Cameras in dry housings look out through round windows, and I'd like one window for all four places on the robot.

The opening behind the window is 40 mm across in two places and 45 mm in the other two. Around it is a flat seat in a 48.1 mm bore. We cut the seat's depth to suit your window, but 8 mm is the most we can spare in front of the lens. An O-ring, 48 mm inside with a 1.5 mm cord, lies round the window's edge in the outermost 2.1 mm, and a screwed ring clamps the window from outside.

Outside is sea water at up to 50 m, so 5 bar; inside is air at surface pressure. The picture has to be clear and undistorted. Divers will knock it. Eight a year.

The window is sealed at its rim, so water acts on the whole disc and pushes it on to its seat with 0.5 × 1810 = 905 N. Acrylic is clear, tough against knocks and easy to turn in eights; glass would chip at the clamped edge. Each disc is turned from cast rod and polished. Both faces are flat and parallel, so the window doesn't act as a lens; the step from water to air still stretches the picture towards its edges.

The disc is 48 mm across and 6 mm thick. Taken as a plate resting on the edge of the 45 mm opening, it sees 1.27 × 0.5 × (22.5 / 6)² = 9 MPa, a modest stress for acrylic. It also leaves 2 mm of the available depth unused. The seat carries about 6 MPa round the 45 mm opening and 1.9 MPa round the 40 mm one.

The inner edge has a 0.5 mm chamfer, which keeps the disc off any radius in the corner of its seat. The outer edge stays square and its rim plain, because the O-ring seals there.

CAD program (FreeCAD, mm):

```python
"""Window."""

import FreeCAD as App
import Part
from FreeCAD import Vector

LEAD = 0.5  # lead-in chamfer
WINDOW_D = 48
WINDOW_T = 6


def make_window():
    p = Part.makeCylinder(WINDOW_D / 2, WINDOW_T)
    bottom = [e for e in p.Edges if abs(e.CenterOfMass.z) < 1e-3]
    return p.makeChamfer(LEAD, bottom)


result = make_window()
Part.show(result)
```
